This post stands between the base plate and flange of a robot's lift and carries a linear rail, which must stand straight. Heights are from the base plate: the flange is at 390 mm; the rail, 15 mm wide and 370 long, starts at 15 and has M5 threads in its back every 60 mm from 50 to 350. Eight millimetres behind the rail's back, each plate offers two M5 screws 24 mm apart and two 4 mm pin places 11 mm apart, centred on the rail. The base's pins stand 5 mm up; the flange has slip holes for pins fixed in the post. M3 screws enter the left side, seen from the rail with the base down, 18 mm from the rail's centre: a switch at 53 mm, 9 behind the rail's back, and cable combs at 153 and 263, 3.5 behind. The carriage is 34 mm wide, its underside runs 4.3 mm in front of the rail's back, and it brings up to 50 N m of bending. Behind the rail there is room 18 mm deep and 40 wide. We need 450 a year.

The rail has to be straight and repeatable on 450 posts, so its seat and a locating rib are milled in one set-up. The rib is 4 mm wide and 2.5 high and touches the rail's side; the fitter pushes the rail against it and tightens, with no gauge.

Behind the rail the 6061-T6 post is 16 × 36 mm, which fits the room there. With 50 N m at mid-height and fixed ends, the slope is 50,000 × 390 / (16 × 69,000 × 12,288) = 1.4 mrad, before counting the steel rail's help.

The rail is threaded from its back, so six M5 screws come through the post, with heads sunk 6 mm. Each end has two M5 threads 14 mm deep. The lower pin holes are 4 mm, to slip over the base's pins; the upper ones are 3.98 mm, so their pins stay pressed in when the flange comes off. Three M3 threads in the side take switch and combs.

The part in build123d (millimetres):

```python
"""Upright. The part stands on z = 0, the base plate's top, with the rail's back at x = -8.
The constants give places from the robot's axis and underside, which lies 47 mm below the base plate's top."""

from build123d import *

FLANGE_Z0 = 440
FLANGE_SPIGOT = 3
BASE_Z0 = 31
BASE_T = 16
BASE_Z1, FRAME_Z1 = BASE_Z0 + BASE_T, FLANGE_Z0 - FLANGE_SPIGOT
UPRIGHT_X, UPRIGHT_T, UPRIGHT_W, RAIL_Y, UPRIGHT_SCREWS = 118, 16, 36, -12, 24
RAIL_Z0, RAIL_L, RAIL_W, RAIL_PITCH, RAIL_HOLES = 62, 370, 15, 60, 6
RIB_H = 2.5
RIB_W = 4
UPRIGHT_DOWELS = 11
RAIL_SCREW_ZS = [RAIL_Z0 + RAIL_L / 2 + RAIL_PITCH * (k - (RAIL_HOLES - 1) / 2) for k in range(RAIL_HOLES)]
LIFT_SWITCH_AT = (127, 100)
LOOP_XS = (127, 97, 22)
COMB_ZS = (200, 310)
COMB_BACK = 5.5
THREAD = {2.5: 0.45, 3: 0.5, 4: 0.7, 5: 0.8, 6: 1.0}
TAP_DRILL = {2.5: 2.05, 3: 2.5, 4: 3.3, 5: 4.2, 6: 5.0}
CLEAR = {2.5: 2.9, 3: 3.4, 4: 4.5, 5: 5.5, 6: 6.6}
HEAD_BORE = {3: 6.5, 4: 8, 5: 9.5, 6: 11}
PIN_SEAT = 3.98
BOTTOM = (Align.CENTER, Align.CENTER, Align.MIN)
FLIP, OUTWARD = Rot(180, 0, 0), Rot(0, 90, 0)  # z turned down; z turned to +x


def from_above(points, z):
    return [Pos(x, y, z) for x, y in points]


def from_below(points, z):
    return [Pos(x, y, z) * FLIP for x, y in points]


def radial(r, angle, z, across=0):
    """A place on a wall, with z pointing outward."""
    return Rot(0, 0, angle) * Pos(r, across, z) * OUTWARD


def section(*corners):
    """Half section for a revolve about z, from corners (diameter, z) or (diameter, z, chamfer)."""
    points, flat = [], [Vector(c[0] / 2, 0, c[1]) for c in corners]
    for k, corner in enumerate(corners):
        near = flat[k - 1], flat[(k + 1) % len(flat)]
        points += [flat[k] + (p - flat[k]).normalized() * corner[2] for p in near] if len(corner) > 2 else [flat[k]]
    return Face(Wire.make_polygon(points))


def cut_round(*corners):
    add(Solid.revolve(section(*corners), 360, Axis.Z), mode=Mode.SUBTRACT)


def drilled_hole(d, depth):
    cut_round((0, 0), (d, 0), (d, -depth), (0, -depth - 0.3 * d))


def tapped_hole(size, depth):
    """Blind: the tap drill goes three pitches past the thread."""
    core, floor = TAP_DRILL[size], depth + 3 * THREAD[size]
    cut_round((0, 0), (size, 0), (size, -depth), (core, -depth), (core, -floor), (0, -floor - 0.3 * core))


def bored_hole(size, depth, head):
    cut_round((0, 0), (HEAD_BORE[size], 0), (HEAD_BORE[size], -head), (CLEAR[size], -head), (CLEAR[size], -depth), (0, -depth))


UPRIGHT_MID = UPRIGHT_X + UPRIGHT_T / 2
DOWELS = [(UPRIGHT_MID, RAIL_Y + s * UPRIGHT_DOWELS / 2) for s in (-1, 1)]

height = FRAME_Z1 - BASE_Z1
ends = [(0, s * UPRIGHT_SCREWS / 2) for s in (-1, 1)]
with BuildPart() as bar:
    Box(UPRIGHT_T, UPRIGHT_W, height, align=BOTTOM)
    with Locations((-UPRIGHT_T / 2, RAIL_W / 2)):
        Box(RIB_H, RIB_W, height, align=(Align.MAX, Align.MIN, Align.MIN))
    with Locations([radial(UPRIGHT_T / 2, 0, z - BASE_Z1) for z in RAIL_SCREW_ZS]):
        bored_hole(5, UPRIGHT_T, 6)
    with Locations(from_below(ends, 0) + from_above(ends, height)):
        tapped_hole(5, 14)
    for place, d in ((FLIP, 4), (Pos(0, 0, height), PIN_SEAT)):
        with Locations([Pos(0, y - RAIL_Y) * place for _, y in DOWELS]):
            drilled_hole(d, 5.5)  # dowel
    with Locations([radial(UPRIGHT_W / 2, 90, z - BASE_Z1, UPRIGHT_MID - x) for x, z in (LIFT_SWITCH_AT, *((LOOP_XS[0] - COMB_BACK, z) for z in COMB_ZS))]):
        tapped_hole(3, 8)

result = bar.part
```
